We need the middle layer of a small servo's case, which also carries away about 1.4 W from the motor. It stands between two plastic covers 12.5 apart, flush with their 40.5 x 20.5 outline, corners 0.7. Datum: centre of the outline, z = 0 at the lower face.

- Motor: 17 diameter, axis at x 9.8, passing right through, put in from the top.
- Four 2 mm screws pass at x ±17.9, y ±7.9.
- Each cover has a lip 0.8 high, 0.85 inside the outline at the sides and 0.95 at the ends, with its inner face at 1.55.
- A 1 mm circuit board beside the motor, z 0.1 to 1.1, is pressed upward against this part.
- At the -x end, a soft cable neck 5.6 wide reaches up to z 0.55, and is to be squeezed down to 0.4.

Outdoor use; it is seen and handled. Make 20,000 a year.

Heat and a constant outline point to an extrusion in 6063-T6: the die gives walls, motor seat and screw channels at once, where milling from solid would waste most of the metal. It is sawn, milled at both ends, bored and anodised.

The seat is bored 17.1, leaving 0.05 all round for thermal paste, and bears over about 10 of height. It opens toward the near end wall, which joins it to the two corner spaces, so one core in the die forms all three. At the other end the screws run in 2.3 channels, slit 1.5 wide to the inside, so the die needs no thin separate cores there.

Both ends are rebated 1.1 deep, leaving a 0.7 rim round the covers' lips. The lower rebate's floor also stops the board, on the seat's wall and the channels. A notch 0.4 deep closes on the cable's neck, and a chamfer leads the motor in.

The model, in FreeCAD:

```python
"""Sleeve."""

from math import radians, tan

import FreeCAD as App
import Part
from FreeCAD import Vector

CASE_L = 40.5
CASE_W = 20.5
CASE_R = 0.7
SLEEVE_Z = 6.3
DECK_Z = 18.8
LEAD_IN = 0.3
CORNER_X, CORNER_Y = 17.9, 7.9  # the four case screws
STAGES = [(0.3, 12, 48, 0.025),
          (0.3, 16, 44, 0.025), (0.4, 12, 33, 0.02), (0.4, 14, 40, 0.02)]
OUT_X = -10
CENTRE_X = OUT_X + STAGES[3][0] * (STAGES[3][1] + STAGES[3][2]) / 2
MOTOR_X = CENTRE_X + STAGES[0][0] * (STAGES[0][1] + STAGES[0][2]) / 2
SLEEVE_WALL, RIM_T, REBATE, REBATE_R = 1.25, 0.7, 1.1, 1.6
SEAT_D, SEAT_WALL, SEAT_OPEN = 17.1, 1.2, 36  # it slides over the motor on thermal paste, and is located by it
CHANNEL_D, CHANNEL_WALL, CHANNEL_SLIT, DIE_R = 2.3, 1.1, 1.5, 0.6
LEAD_Z = 5.3
NECK = (5.6, 2.8)
MOTOR_D = 17
CORNERS = [(i * CORNER_X, j * CORNER_Y) for i in (-1, 1) for j in (-1, 1)]


def lean(height, angle):
    return height * tan(radians(angle))


def upright(shape, height):
    """The edges of a shape that run up along z."""
    return [e for e in shape.Edges if e.BoundBox.ZLength > height / 2]


def plan(inset, height, radius=CASE_R, z=0):
    """A block with the case's outline, drawn in by inset."""
    length, width = CASE_L - 2 * inset, CASE_W - 2 * inset
    block = Part.makeBox(length, width, height, Vector(-length / 2, -width / 2, z))
    return block.makeFillet(radius, upright(block, height))


def sleeve_section(seat_d, height):
    """The extruded section: a motor seat that is open toward the end wall, and two slit screw channels"""
    motor = Vector(MOTOR_X, 0, 0)
    opening = Part.Face(Part.makePolygon([
        motor,
        Vector(MOTOR_X + MOTOR_D, -lean(MOTOR_D, SEAT_OPEN), 0),
        Vector(MOTOR_X + MOTOR_D, lean(MOTOR_D, SEAT_OPEN), 0),
        motor,
    ])).extrude(Vector(0, 0, height))
    walls = [Part.makeCylinder(MOTOR_D / 2 + SEAT_WALL, height, motor).cut(opening)]
    hollows = [Part.makeCylinder(seat_d / 2, height, motor)]
    for x, y in CORNERS[:2]:
        centre = Vector(x, y, 0)
        walls.append(Part.makeCylinder(CHANNEL_D / 2 + CHANNEL_WALL, height, centre))
        slit = Part.makeBox(CHANNEL_D + CHANNEL_WALL, CHANNEL_SLIT, height, Vector(0, -CHANNEL_SLIT / 2, 0))
        slit.rotate(Vector(0, 0, 0), Vector(0, 0, 1), -45 if y > 0 else 45)
        slit.translate(centre)
        hollows += [slit, Part.makeCylinder(CHANNEL_D / 2, height, centre)]

    room = plan(SLEEVE_WALL, height, CASE_L / 2 - CORNER_X - SLEEVE_WALL)
    for wall in walls:
        room = room.cut(wall)
    room = room.multiFuse(hollows).removeSplitter()

    section = plan(0, height).cut(room).removeSplitter()
    edges = [e for e in upright(section, height)
             if abs(abs(e.CenterOfMass.y) - CASE_W / 2 + SLEEVE_WALL) < 1e-3 and e.CenterOfMass.x < CORNER_X - 1]
    return section.makeFillet(DIE_R, edges)


high = DECK_Z - SLEEVE_Z
sleeve = sleeve_section(SEAT_D, high)

for z in (0, high - REBATE):  # for the lips and the board
    sleeve = sleeve.cut(plan(RIM_T, REBATE, REBATE_R, z))

# the seat's lead-in
seat_r, lead_in = (SEAT_D - 0.1) / 2, LEAD_IN + 0.05
sleeve = sleeve.cut(Part.makeCone(seat_r, seat_r + lead_in, lead_in, Vector(MOTOR_X, 0, high - REBATE - lead_in)))

# closes on the strain relief's neck
neck_z = LEAD_Z + NECK[1] / 2 - SLEEVE_Z
sleeve = sleeve.cut(Part.makeBox(2 * SLEEVE_WALL, NECK[0], 1,
                                 Vector(-CASE_L / 2 - SLEEVE_WALL, -NECK[0] / 2, neck_z - 1)))

result = sleeve.removeSplitter()
Part.show(result)
```
